This bar spins with a toy's rotor and keeps its plane when the toy tips; two links carry the difference to the blades. Origin on its pivot, x along the bar.

- Pivot: a 1.0 mm steel pin along y, 6 mm long, in a rotor head 3.2 mm across. The bar rocks ±15° and must stop there against the head.
- Links: their sockets are 2.05 mm spheres with 1.75 mm mouths, centred 9 mm from the axis, on a line 50° ahead of the bar. The links stand outside, square to that line.
- Blades: 9.5 mm below, 40° behind the bar.
- Cage: free room of 45 mm radius, up to 12 mm above the pivot.
- Up to 8,300 rpm, anticlockwise seen from above. The more inertia for its weight, the steadier the flight; it also should drag little.
- 200,000 a year.

Inertia grows with the square of the radius, so the mass belongs at the ends. A thin rod, 1.7 mm across, carries two rounded tips, and the bar is 78 mm long. PA6 is moulded round a steel weight in each tip, 2.5 x 6 mm. Each weighs 0.23 g, where the same room in PA6 would hold 0.03 g. Small windows in the tips let the mould hold the weights.

At 8,300 rpm a tip of about 0.35 g at 34.5 mm pulls with 0.00035 x 0.0345 x 869² = 9 N. Over the rod's 2.27 mm² that is 4 MPa, and as the tips hang 0.75 mm low, bending adds 9 x 0.75 / 0.48 = 14 MPa.

The hub, 8 x 6 x 2.6 mm, has a window 4.0 mm long. At 15° its ends meet the head, so the stop needs no extra piece.

Two arms carry 2 mm balls for the links, on necks of 1.1 mm.

CAD program (FreeCAD, mm):

```python
"""Stabiliser bar."""

import FreeCAD as App
import Part
from FreeCAD import Vector
from math import asin, cos, radians, sin, tan

DRAFT = 0.7  # degrees, on the rotor head, which is HEAD_D across at the blades' axis and slimmer upward
SLOPE = tan(radians(DRAFT))
PLAY = 0.2  # on the diameter of moulded running and slip fits
BAR_RISE = 9.5
BAR_LEAD = 40
TEETER = 15
HEAD_D = 3.4
BAR_PIN_D = 1.0
STUD_R, STUD_BALL, STUD_NECK = 9.0, 2.0, 1.1
PIVOT_PLAY = 0.05
BAR_L, BAR_D, BAR_HUB = 78.0, 1.7, (8.0, 6.0, 2.6)
TIP_SIZE, TIP_TOP, TIP_ROUND = (9.0, 4.4, 3.5), 1.0, 0.95
WEIGHT_D, WEIGHT_L, WEIGHT_WINDOW = 2.5, 6.0, 1.6


def rod(d, start, end):
    way = Vector(*end) - Vector(*start)
    return Part.makeCylinder(d / 2, way.Length, Vector(*start), way)


def centred_box(length, width, height):
    return Part.makeBox(length, width, height, Vector(-length / 2, -width / 2, -height / 2))


def rounded_block(length, width, height, radius):
    """A block centred on the origin, with its upright edges rounded."""
    block = centred_box(length, width, height)
    upright = [e for e in block.Edges if abs(e.CenterOfMass.z) < 1e-6]
    return block.makeFillet(radius, upright)


def ball_stud(root):
    """An arm along +x from the radius root, with the ball that a link snaps on."""
    neck = STUD_R - STUD_BALL / 2 * cos(asin(STUD_NECK / STUD_BALL))
    neck_end = Vector(neck, STUD_NECK / 2, 0)
    ball_end = Vector(STUD_R + STUD_BALL / 2, 0, 0)
    arm = Part.makePolygon([
        neck_end,
        Vector(neck - 0.7, STUD_NECK / 2, 0),
        Vector(root, 1.0, 0),
        Vector(root, 0, 0),
        ball_end,
    ])
    ball = Part.Arc(ball_end, Vector(STUD_R, STUD_BALL / 2, 0), neck_end).toShape()
    profile = Part.Face(Part.Wire(arm.Edges + [ball]))
    stud = profile.revolve(Vector(0, 0, 0), Vector(1, 0, 0), 360)
    return stud.rotated(Vector(0, 0, 0), Vector(1, 0, 0), 50)


WEIGHT_X, WEIGHT_Z = (BAR_L - TIP_SIZE[0]) / 2, TIP_TOP - TIP_SIZE[2] / 2


def make_bar_weight():
    return rod(WEIGHT_D, (-WEIGHT_L / 2, 0, 0), (WEIGHT_L / 2, 0, 0))


# The window's ends meet the head at the full teeter
head_r = HEAD_D / 2 - SLOPE * (BAR_RISE - BAR_HUB[2] / 2)
window = 2 * (head_r + BAR_HUB[2] / 2 * sin(radians(TEETER))) / cos(radians(TEETER))
stud, weight = ball_stud(BAR_HUB[1] / 2 - 0.5), make_bar_weight()

# A tip is rounded against drag, and moulded round its weight, which the mould holds through two windows
tip = rounded_block(*TIP_SIZE, 1.4)
rims = [e for e in tip.Edges if abs(abs(e.CenterOfMass.z) - TIP_SIZE[2] / 2) < 1e-6]
tip = tip.makeFillet(TIP_ROUND, rims)

bar = rounded_block(*BAR_HUB, 2.2)
bar = bar.fuse(rod(BAR_D, (-WEIGHT_X, 0, 0), (WEIGHT_X, 0, 0))).removeSplitter()
for angle in (90 - BAR_LEAD, 270 - BAR_LEAD):
    bar = bar.fuse(stud.rotated(Vector(0, 0, 0), Vector(0, 0, 1), angle)).removeSplitter()
for x in (WEIGHT_X, -WEIGHT_X):
    place = Vector(x, 0, WEIGHT_Z)
    bar = bar.fuse(tip.translated(place)).removeSplitter()
    bar = bar.cut(weight.translated(place))
    bar = bar.cut(centred_box(WEIGHT_L, WEIGHT_WINDOW, TIP_SIZE[2]).translated(place))
bar = bar.cut(rounded_block(window, 2 * head_r + PLAY, 2 * BAR_HUB[2], 0.7))
bar = bar.cut(rod(BAR_PIN_D + PIVOT_PLAY, (0, -BAR_HUB[1] / 2, 0), (0, BAR_HUB[1] / 2, 0)))

result = bar.removeSplitter()
Part.show(result)
```
